- Links a robot's upper arm to its forearm, and houses the elbow motor and the forearm's roll motor.
- Datum: elbow axis = y, forearm direction = x, mm.
- Elbow gear carrier: face y = 142, Ø79 recess, ten M8 on Ø51, Ø8 pin at radius 32. Its sleeve, Ø88 inside, lies round this part from y = 70. The gear's input shaft comes from the motor along y, and runs in a 6805 bearing and a 22 × 32 × 7 seal just behind the face.
- The upper arm's hub turns round this joint, bore Ø140, mouth at y = 70, and seals against the housing.
- Elbow motor: flange y = −12, 80 square, 160 long toward −y; Ø70 spigot, four M5 on Ø90.
- Roll gear housing: face x = 200, axis z = 140, Ø121.9 spigot, eight M5 on Ø135. Its motor, 60 square and 114 long, lies behind it at z = 85.
- Covers, on gaskets: a dome at y = −105, five M5 on Ø138; a back cover on a 45° face, six M4. An M10 plug shuts a test port under the barrel, at y = 32.
- A cable bundle passes from hub to forearm, tied to an M5 post that stands at x = −32, y = −6.5, z = 48.
- Loads: 612 N m about y, 490 N m bending across it.
- Light, since the arm carries it. Coolant outside. 800 a year.

The arm swings this part, so it is aluminium: A356, sand cast, treated to T6, milled from five sides and drilled from two more. A cored casting gives both motor rooms and the cable way in one piece.

A hollow neck reaches into the hub to meet the gear carrier. At its thinnest it is Ø83.6 outside and Ø68 inside, with a section modulus of 32,000 mm³. 490 N m makes 15 MPa there, and the 612 N m about y makes 9.5 MPa of shear. Together they count as 22 MPa, low enough for a cast part that is bent at every swivel start. The root has a milled R4 fillet and stands on a 24 mm wall, which runs into the barrel with R8. A slot beside the neck lets the cables through.

The barrel is open at y = −105, so the elbow motor goes in from that side. A second opening, cut at 45° across the back, lets the roll motor and its belt in. General walls are 6 mm. The nose is 18 mm thick, to carry the spigot and screws of the roll gear.

The model, in CadQuery:

```python
"""Elbow housing."""

import math
import cadquery as cq

PITCH = {3: 0.5, 4: 0.7, 5: 0.8, 6: 1, 8: 1.25, 10: 1.5, 12: 1.75, 16: 2}  # ISO 261
CLEARANCE = {3: 3.4, 4: 4.5, 5: 5.5, 6: 6.6, 8: 9, 10: 11, 16: 18}  # ISO 273 medium, but 0.5 more for M16
COUNTERBORE = {3: 6.5, 4: 8, 5: 10, 6: 11, 8: 15, 10: 18}
LEAD = 0.5
FIT = 0.03  # off a spigot that slides into an H7 seat
STOCK = 3
WEAR_T, BOND_PLAY = 1, 0.2  # each face seal runs on a stainless ring that is bonded into a milled rebate
LUG_D = 11
LUG_DEPTH = 17
ZERO_D, ZERO_DEPTH = 3, 3.5  # a reamed hole on each side of a joint takes the two-pin gauge that finds its zero
CENTRE = [(0, 0)]
XY = cq.Plane.XY()


def polar(radius, angle):
    return radius * math.cos(math.radians(angle)), radius * math.sin(math.radians(angle))


def ring(d, count, start=0):
    return [polar(d / 2, start + k * 360 / count) for k in range(count)]


def corners(x, y):
    return [(x, y), (-x, y), (-x, -y), (x, -y)]


def rounded(x, y, radius, at=(0, 0)):
    """The corners of a rectangle of these half sizes."""
    return [(at[0] + u, at[1] + v, radius) for u, v in corners(x, y)]


def both_sides(*points):
    """The points, then their mirror images across the x axis, in one round."""
    return [*points, *((p[0], -p[1], *p[2:]) for p in reversed(points) if p[1])]


def flipped(points):
    """The same points on a plane that looks the other way."""
    return [(x, -y, *radius) for x, y, *radius in points]


def up(z, plane=XY, at=(0, 0)):
    return cq.Plane(plane.toWorldCoords((*at, z)), plane.xDir, plane.zDir)


def down(z, plane=XY, at=(0, 0)):
    return cq.Plane(plane.toWorldCoords((*at, z)), plane.xDir, plane.zDir * -1)


def far(x=0, z=0):
    """A plane in the middle of a link that looks toward +y."""
    return cq.Plane((x, 0, z), (1, 0, 0), (0, 1, 0))


def near(x=0, z=0):
    return cq.Plane((x, 0, z), (1, 0, 0), (0, -1, 0))


class Holes:
    """Equal holes into the face that plane lies on. kind: drill, tap, ream, or sink for a flat floor."""

    def __init__(self, plane, points, d, depth, kind="drill", point=140):
        self.plane, self.points, self.d, self.depth, self.kind, self.point = plane, points, d, depth, kind, point

    @property
    def pilot(self):
        """Diameter and depth of what is drilled."""
        if self.kind == "tap":
            return round(self.d - PITCH[self.d], 1), self.depth + 2 * PITCH[self.d]
        return (self.d - 0.2, self.depth + 0.55) if self.kind == "ream" else (self.d, self.depth)


class Screws:
    """A screw pattern on a joint face. The face looks toward the heads, which bear grip above it."""

    def __init__(self, size, length, points, grip):
        self.size, self.length, self.points, self.grip = size, length, points, grip

    def threads(self, face=XY, wall=0):
        return Holes(face, self.points, self.size, math.ceil(max(wall, self.length - self.grip) + 2 * PITCH[self.size]), "tap")

    def passages(self, face=XY):
        return Holes(up(self.grip, face), self.points, CLEARANCE[self.size], self.grip + 0.5)

    def seats(self, depth, face=XY):
        return Holes(up(self.grip + depth, face), self.points, COUNTERBORE[self.size], depth, "sink")


class Motor:
    """An AC servo with brake and absolute encoder. Its flange is z = 0 and its shaft points up."""

    def __init__(self, frame, spigot, screws):
        self.frame, self.spigot, self.screws = frame, spigot, screws


ELBOW_OFFSET = 140
J3_MOTOR = Motor(80, 70, Screws(5, 18, ring(90, 4, 45), 8))


class Hub:
    """Shoulder or elbow along its axis: a neck on the housing carries the reducer inside the upper arm's hub."""

    def __init__(self, face, neck_d, neck_bore, neck_end, bore, slot, hand, pin, neck_screws):
        self.face = face  # the housing's sealing face
        self.neck_d = neck_d
        self.neck_bore = neck_bore
        self.neck_end = neck_end
        self.bore = bore  # of the hub, round the harness loop
        self.slot = slot  # where the harness enters the loop, from +z toward +x
        self.hand = hand  # the way that it then runs
        self.pin = pin  # the spigot centres the carrier, and a diamond pin lets it on in one position only
        self.neck_screws = neck_screws

    @property
    def loop_r(self):
        return (self.sleeve_bore + self.bore) / 4

    @property
    def sleeve_bore(self):
        """Bore of the drum that the loop lies round."""
        return self.neck_d + 2

    @property
    def wear_ring_bore(self):
        return self.bore + 2

    @property
    def faced_d(self):
        return self.wear_ring_bore - BOND_PLAY + 2 * REBATE_W

    @property
    def spigot(self):
        return self.neck_d - 7


J3_HUB = Hub(68, 86, 68, 142, 140, 315, 1, polar(32, 18), Screws(8, 35, ring(51, 10), 19))
NECK_PIN = (8, 20)
NECK_SPOT = 16.5
NECK_TAPER = 3.5
NECK_DRAFT = 1.15
NECK_FILLET, FLARE_L, FLARE_ANGLE = 4, 25, 8
REBATE_W = 12  # for a wear ring
NECK_WALL = 21
END_WALL = 16
MOTOR_WALL = 12
SPIGOT_L = 6
NECK_STOCK = 5.5
INPUT_BEARING, INPUT_SEAL, INPUT_HOLE = (25, 37, 7), (22, 32, 7), 28  # 6805
INPUT_SEAT = INPUT_BEARING[2] + 0.5  # the outer ring slides in it
ELBOW_ROWS = [(-94, -12, 12, 84, 112, 2, 2, 98), (-88, -38, 38, 52, 138, 2, 2.4, 100), (-68, -59, 59, 16, 164, 2, 3, 104),
              (-35, -69, 69, 0, 188, 2, 3.5, 113), (0, -72, 72, 0, 203, 2, 3.5, 125), (60, -74, 74, 10, 216, 2, 3.5, 140),
              (110, -74, 74, 24, 217, 2, 3.5, 140), (150, -74, 74, 38, 216, 2, 3.3, 140), (172, -74, 74, 48, 215, 2, 2.7, 140),
              (205, -74, 74, 66, 214, 2, 2, 140)]
BRACE_ROWS = [(36, 9, 64, -56, 56, 3, 3, 20), (80, 6, 66, -68, 90, 3, 3, 30), (118, 6, 66, -28, 110, 3, 3, 45),
              (146, 9, 64, 14, 120, 3, 3, 68), (168, 20, 54, 62, 120, 3, 3, 90)]
ELBOW_WALL, BARREL_R, J3_DOME_Y, J3_MOTOR_Y = 6, 78, -105, -12
BARREL_BLEND, BRACE_BLEND = 8, 5
BARREL_END, BARREL_COVE = 24, 8  # the wall that carries the neck, and its fillet into the barrel
BARREL_RIB = [(50, -54), (64, -68, 3), (78, -56, 3), (66, -38)], 60  # profile and half width
CROTCH_BOSS = [(72, 8), (95, 8, 2), (95, 32), (72, 32)], 12
NOSE_LUG = [(188, 70), (190, 54, 3), (210, 54), (210, 70)], 11
BACK_PAD = [(113, 196), (127, 196), (127, 212, 3), (113, 212, 3)], 41
CHEEK, CHEEK_COLLAR_R = up(74.2, near(0, ELBOW_OFFSET)).rotated((5, 0, 0)), 92  # the flat on the dome's side, which ends round the barrel
BARREL_PAD = (37, 52, 1.5)  # round the test port: half width, length and height
J3_DOME_SCREWS = Screws(5, 20, ring(138, 5, -90), 9)
BACK_FACE = cq.Plane((-10, 0, ELBOW_OFFSET), (1, 0, 1), (-1, 0, 1))
BACK_SCREWS = Screws(4, 16, both_sides((98, 0), (68, 45), (-72, 53), (-105, 0)), 5)
NOSE_X, NOSE_WALL, NOSE_BORE = 200, 18, 122
NOSE = cq.Plane((NOSE_X, 0, ELBOW_OFFSET), (0, 1, 0), (1, 0, 0))
TEST_PORT = Holes(down(-BARREL_R, at=(0, 32)), CENTRE, 10, 10, "tap")
TEST_SPOT = Holes(up(4, TEST_PORT.plane), CENTRE, 15, 4, "sink")
POST_FACE = up(48, at=(-32, -6.5))
POST = Screws(5, 7, CENTRE, 0)
J4_HOUSING_SCREWS = Screws(5, 25, ring(135, 8, 22.5), 16)
Z = cq.Vector(0, 0, 1)


def together(*parts):
    """The separate solids of all parts on one stack."""
    return cq.Workplane().newObject([solid for part in parts for solid in part.solids().vals()])


def outline(points, plane=XY):
    """A closed wire through corners (x, y), or (x, y, radius) where one is rounded."""
    sketch = cq.Workplane(plane)
    for k, (x, y, *radius) in enumerate(points):
        start = corner = cq.Vector(x, y, 0)
        if radius:
            before, after = points[k - 1], points[(k + 1) % len(points)]
            a = (cq.Vector(before[0], before[1], 0) - corner).normalized()
            b = (cq.Vector(after[0], after[1], 0) - corner).normalized()
            half = a.getAngle(b) / 2
            start = corner + a * (radius[0] / math.tan(half))
            middle = corner + (a + b).normalized() * (radius[0] / math.sin(half) - radius[0])
            end = corner + b * (radius[0] / math.tan(half))
        sketch = sketch.lineTo(start.x, start.y) if k else sketch.moveTo(start.x, start.y)
        if radius:
            sketch = sketch.threePointArc((middle.x, middle.y), (end.x, end.y))
    return sketch.close()


def prism(points, z0, z1, plane=XY):
    return outline(points, up(z0, plane)).extrude(z1 - z0)


def drafted(points, z0, z1, plane=XY, draft=1.5):
    """A prism that narrows from z0 to z1."""
    plan = [cq.Vector(p[0], p[1], 0) for p in points]
    sides = [(b - a).normalized() for a, b in zip(plan[-1:] + plan, plan + plan[:1])]
    lean = math.copysign(abs(z1 - z0) * math.tan(math.radians(draft)), sum(u.cross(v).z for u, v in zip(sides, sides[1:])))
    shifts = [Z.cross(u + v) * (lean / (1 + u.dot(v))) for u, v in zip(sides, sides[1:])]
    top = [(p[0] + shift.x, p[1] + shift.y, *p[2:]) for p, shift in zip(points, shifts)]
    wires = [outline(points, up(z0, plane)).val(), outline(top, up(z1, plane)).val()]
    return cq.Workplane(obj=cq.Solid.makeLoft(wires, True))


def disc(d, z0, z1, plane=XY, at=CENTRE):
    return cq.Workplane(up(z0, plane)).pushPoints(at).circle(d / 2).extrude(z1 - z0)


def spin(profile, plane=XY, at=CENTRE):
    """Revolves corners (radius, z) about the plane's normal, at each of the points."""
    turned = outline(profile, cq.Plane.XZ()).revolve(360, (0, 0, 0), (0, 1, 0)).solids().val()
    return cq.Workplane().newObject([turned.moved(cq.Location(up(0, plane, p))) for p in at])


def boss(d, z0, z1, plane=XY, at=CENTRE, draft=2):
    """A cast boss, d across at its end z1."""
    return spin([(0, z0), (d / 2 + abs(z1 - z0) * math.tan(math.radians(draft)), z0), (d / 2, z1), (0, z1)], plane, at)


def blend(part, other, radius):
    """Joins two bodies, with a fillet along the edges where they meet."""
    own = cq.Compound.makeCompound(part.edges().vals() + other.edges().vals())
    return (
        part.union(other)
        .edges()
        .filter(lambda e: cq.Vertex.makeVertex(*e.positionAt(0.5).toTuple()).distance(own) > 0.01)
        .fillet(radius)
    )


def radially(x, y):
    return math.degrees(math.atan2(y, x))


def sideways(x, y):
    return math.copysign(90, y) if y else radially(x, y)


def notches(points, outward, d, z0, z1, face=XY):
    """Round-ended notches: flutes for screws in a skin, or lugs in a room. outward gives the way that they open."""
    sketch = cq.Workplane(up(z0, face))
    for x, y in points:
        u, v = polar(15, outward(x, y))
        sketch = sketch.moveTo(x + u, y + v).slot2D(30 + d, d, outward(x, y))
    return sketch.extrude(z1 - z0)


def seat(d, depth, face):
    """A bored seat with its lead-in."""
    return spin([(0, 0), (d / 2 + LEAD, 0), (d / 2, -LEAD), (d / 2, -depth), (0, -depth)], face)


def face_off(face, d, height=2 * STOCK):
    return disc(d, 0, height, face)


def drill(part, *patterns):
    drills = []
    for holes in patterns:
        d, depth = holes.pilot
        point = 0 if holes.kind == "sink" else d / 2 / math.tan(math.radians(holes.point / 2))
        profile = [(0, 0), (holes.d / 2, 0), (holes.d / 2, -holes.depth), (d / 2, -holes.depth), (d / 2, -depth), (0, -depth - point)]
        drills.append(spin(list(dict.fromkeys(profile)), holes.plane, holes.points))
    return part.cut(together(*drills))


def facing(radius, angle, z, plane=XY):
    """A plane that looks away from the axis of another."""
    at = plane.toWorldCoords((*polar(radius, angle), z))
    return cq.Plane(at, plane.zDir, at - up(z, plane).origin)


def zero_hole(radius, angle, z, plane=XY):
    return Holes(facing(radius + 1, angle, z, plane), CENTRE, ZERO_D, ZERO_DEPTH + 1, "ream", 118)


def section(x, y0, y1, z0, z1, n_above, n_below, mid):
    """The outline across X at x: y0 to y1 wide at height mid, z0 to z1 high. n: 2 an ellipse, 4 full."""
    y, half, edges = (y0 + y1) / 2, (y1 - y0) / 2, []
    for high, power in ((z1 - mid, n_above), (z0 - mid, n_below)):
        turns = [k * math.pi / 400 for k in range(401)]
        rise = [abs(math.sin(t)) ** (2 / power) if 0 < k < 400 else 0 for k, t in enumerate(turns)]
        fine = [cq.Vector(x, y + half * math.copysign(abs(math.cos(t)) ** (2 / power), math.cos(t)), mid + high * r) for t, r in zip(turns, rise)]
        run = [0]
        for a, b in zip(fine, fine[1:]):
            run.append(run[-1] + (b - a).Length)
        points = [fine[0]]
        for k in range(1, 12):
            s = run[-1] * k / 12
            i = max(j for j, length in enumerate(run) if length <= s)
            points.append(fine[i] + (fine[i + 1] - fine[i]) * ((s - run[i]) / (run[i + 1] - run[i])))
        points.append(fine[-1])
        ways = [cq.Vector(0, 0, math.copysign(run[-1] / 12, way * high)) for way in (1, -1)]
        edges.append(cq.Edge.makeSpline(points, ways, parameters=list(range(13)), scale=False))
    return cq.Wire.assembleEdges(edges)


def even(rows, count):
    """Rows at even steps, on curves that pass through the given ones and never overshoot them."""
    steps = [math.hypot(b[0] - a[0], max(abs(v - u) for u, v in zip(a[1:5], b[1:5]))) for a, b in zip(rows, rows[1:])]
    rates = [[(v - u) / h for u, v in zip(a, b)] for a, b, h in zip(rows, rows[1:], steps)]
    slopes = [rates[0], *([2 * p * q / (p + q) if p * q > 0 else 0 for p, q in zip(a, b)] for a, b in zip(rates, rates[1:])), rates[-1]]
    for i in range(count):
        s, k = i * sum(steps) / (count - 1), 0
        while k < len(steps) - 1 and s > steps[k]:
            s, k = s - steps[k], k + 1
        t, h = s / steps[k], steps[k]
        yield [(1 + 2 * t) * (1 - t) ** 2 * a + t * (1 - t) ** 2 * h * p + t * t * (3 - 2 * t) * b + t * t * (t - 1) * h * q
               for a, b, p, q in zip(rows[k], rows[k + 1], slopes[k], slopes[k + 1])]


def body(rows, count=20):
    """A smooth solid along X, through rows (x, y0, y1, z0, z1, n above, n below, height of the widest line)."""
    return cq.Workplane(obj=cq.Solid.makeLoft([section(*row) for row in even(rows, count)]))


def inset(rows, wall, start=0, end=0):
    """The rows of the room behind a wall; start and end move its two ends inward."""
    out = []
    for k, row in enumerate(rows):
        a, b = rows[max(k - 1, 0)], rows[min(k + 1, len(rows) - 1)]
        leans = [math.atan2((b[i] - a[i]) * (-1) ** i, b[0] - a[0]) for i in range(1, 5)]
        shift = start if k == 0 else -end if k == len(rows) - 1 else wall * math.sin(sum(leans) / 4)
        sides = [row[i] - (-1) ** i * (wall - shift * math.sin(lean)) / math.cos(lean) for i, lean in zip(range(1, 5), leans)]
        out.append((row[0] + shift, *sides, *row[5:]))
    return out


def neck(hub, axis):
    return together(
        boss(hub.neck_d - NECK_TAPER, hub.face, hub.neck_end + NECK_STOCK, axis, draft=NECK_DRAFT),
        boss(hub.neck_d - 2, hub.face, hub.face + FLARE_L, axis, draft=FLARE_ANGLE),
    )


def harness_slot(hub, axis):
    middle, r, half = hub.slot + 10 * hub.hand - 90, hub.loop_r - 0.3, 25.6 / 2
    first, last = middle - 17, middle + 17
    (x0, y0), (u0, v0) = polar(r, first), polar(half, first - 90)
    (x1, y1), (u1, v1) = polar(r, last), polar(half, last + 90)
    return (
        cq.Workplane(up(hub.face - END_WALL - 14, axis))
        .moveTo(*polar(r - half, first))
        .threePointArc(polar(r - half, middle), polar(r - half, last))
        .threePointArc((x1 + u1, y1 + v1), polar(r + half, last))
        .threePointArc(polar(r + half, middle), polar(r + half, first))
        .threePointArc((x0 + u0, y0 + v0), polar(r - half, first))
        .close()
        .extrude(END_WALL + 14 + STOCK + 1)
    )


def neck_core(hub, axis, motor, motor_y):
    """The room in the neck, the motor's spigot hole, and the harness slot beside the neck."""
    return together(
        disc(hub.neck_bore, motor_y + MOTOR_WALL, hub.neck_end - NECK_WALL, axis),
        disc(motor.spigot - 2 * STOCK, motor_y - 5, motor_y + MOTOR_WALL + 1, axis),
        harness_slot(hub, axis),
    )


def neck_cuts(hub, axis, motor, motor_y):
    """What is turned and milled off the neck and the motor's wall."""
    root, pilot, rim, spigot = hub.neck_d / 2, (hub.wear_ring_bore - BOND_PLAY) / 2, hub.faced_d / 2, (hub.spigot - FIT) / 2
    return together(
        spin([(root, 0, NECK_FILLET), (pilot, 0), (pilot, -WEAR_T), (rim, -WEAR_T), (rim, 30), (root, 30)], up(hub.face, axis)),
        spin([(0, 0), (spigot - LEAD, 0), (spigot, -LEAD), (spigot, -SPIGOT_L), (rim, -SPIGOT_L), (rim, 10), (0, 10)], up(hub.neck_end, axis)),
        seat(INPUT_BEARING[1], INPUT_SEAT, up(hub.neck_end, axis)),
        seat(INPUT_SEAL[1], INPUT_SEAL[2] + LEAD, up(hub.neck_end - INPUT_SEAT, axis)),
        disc(INPUT_HOLE, hub.neck_end - NECK_WALL - 1, hub.neck_end, axis),
        prism(rounded(motor.frame / 2 + 1, motor.frame / 2 + 1, 12), 0, STOCK + 1, down(motor_y, axis)),
        seat(motor.spigot, MOTOR_WALL + 1, down(motor_y, axis)),
    )


def neck_holes(hub, axis, motor, motor_y):
    end = down(hub.neck_end, axis)
    seats = hub.neck_screws.seats(3, end)
    seats.d = max(seats.d, NECK_SPOT)
    return [seats, hub.neck_screws.passages(end), motor.screws.threads(down(motor_y, axis), MOTOR_WALL)]


def neck_pin_seat(hub, axis):
    return Holes(up(hub.neck_end, axis), flipped([hub.pin]), NECK_PIN[0], NECK_PIN[1] / 2, "ream")


J3_DOME_FACE = down(J3_DOME_Y, far())
ELBOW_ZERO = zero_hole(BARREL_R + 0.5, 180, J3_HUB.face - 6, far())


def elbow_skin():
    barrel = spin([(0, J3_DOME_Y - STOCK), (BARREL_R, J3_DOME_Y - STOCK), (BARREL_R + 3, 0), (BARREL_R - 1.2, 100), (0, 100)], far())
    skin = blend(body(ELBOW_ROWS, count=28), barrel, BARREL_BLEND)
    skin = blend(skin, body(BRACE_ROWS, count=14), BRACE_BLEND)
    hub_side = spin([(0, 0), (BARREL_R + 1, 0), (BARREL_R + 5, 3.5), (150, 3.5), (150, 40), (0, 40)], up(J3_HUB.face + STOCK, far()))
    collar = spin([(0, 40), (CHEEK_COLLAR_R + 13, 40), (CHEEK_COLLAR_R - 9, 84), (0, 84)], near())
    cheek = prism(corners(NOSE_X + 20, 110), 0, 10, CHEEK).cut(collar)
    half, length, height = BARREL_PAD
    pad = (
        boss(2 * (BARREL_R + 1 + height), 0, length, far(), draft=2.4)
        .intersect(drafted(rounded(half, 20, 2, (0, BARREL_R)), 0, length + 1, far(), 3))
    )
    lugs = [
        drafted(profile, 0, side * half_width, near())
        for profile, half_width in (BARREL_RIB, CROTCH_BOSS, NOSE_LUG, BACK_PAD)
        for side in (1, -1)
    ]
    return skin.cut(together(hub_side, cheek)).union(together(pad, *lugs, neck(J3_HUB, far())))


def elbow_room():
    bore, floor = BARREL_R - ELBOW_WALL, J3_HUB.face - BARREL_END
    motor_wall = prism([(-80, -80), (80, -80), (80, 20), (48, 48), (-48, 48), (-80, 20)], -J3_MOTOR_Y - MOTOR_WALL, STOCK - J3_MOTOR_Y, near())
    dome_lugs = disc(14, -22, 40, J3_DOME_FACE, J3_DOME_SCREWS.points)
    back_lugs = notches(BACK_SCREWS.points, sideways, LUG_D, -LUG_DEPTH, 40, BACK_FACE)
    return (
        body(inset(ELBOW_ROWS, ELBOW_WALL, ELBOW_WALL), count=28)
        .cut(prism(corners(NOSE_X + 100, 300), 0, 100, up(0.5 - ELBOW_WALL, CHEEK)))
        .union(body(inset(BRACE_ROWS[:-1], ELBOW_WALL, 8, 4), count=12))
        .cut(together(disc(300, -NOSE_WALL, 10, NOSE), boss(2 * BARREL_R, 90, floor, far(), draft=45)))
        .union(spin([(0, J3_DOME_Y - 36), (bore, J3_DOME_Y - 36), (bore, floor, BARREL_COVE), (0, floor)], far()))
        .cut(together(motor_wall, dome_lugs, back_lugs))
        .union(together(disc(NOSE_BORE - 2 * STOCK, -NOSE_WALL - 1, 36, NOSE), neck_core(J3_HUB, far(), J3_MOTOR, J3_MOTOR_Y)))
    )


elbow = (
    elbow_skin()
    .cut(elbow_room())
    .cut(together(
        face_off(BACK_FACE, 300, 100),
        face_off(NOSE, 200, 20),
        face_off(J3_DOME_FACE, 200),
        seat(NOSE_BORE, NOSE_WALL + 1, NOSE),
        neck_cuts(J3_HUB, far(), J3_MOTOR, J3_MOTOR_Y),
    ))
)
elbow = drill(
    elbow,
    *neck_holes(J3_HUB, far(), J3_MOTOR, J3_MOTOR_Y), neck_pin_seat(J3_HUB, far()),
    BACK_SCREWS.threads(BACK_FACE), J4_HOUSING_SCREWS.threads(NOSE), J3_DOME_SCREWS.threads(J3_DOME_FACE),
    TEST_SPOT, TEST_PORT, POST.threads(POST_FACE), ELBOW_ZERO,
)

result = elbow
```
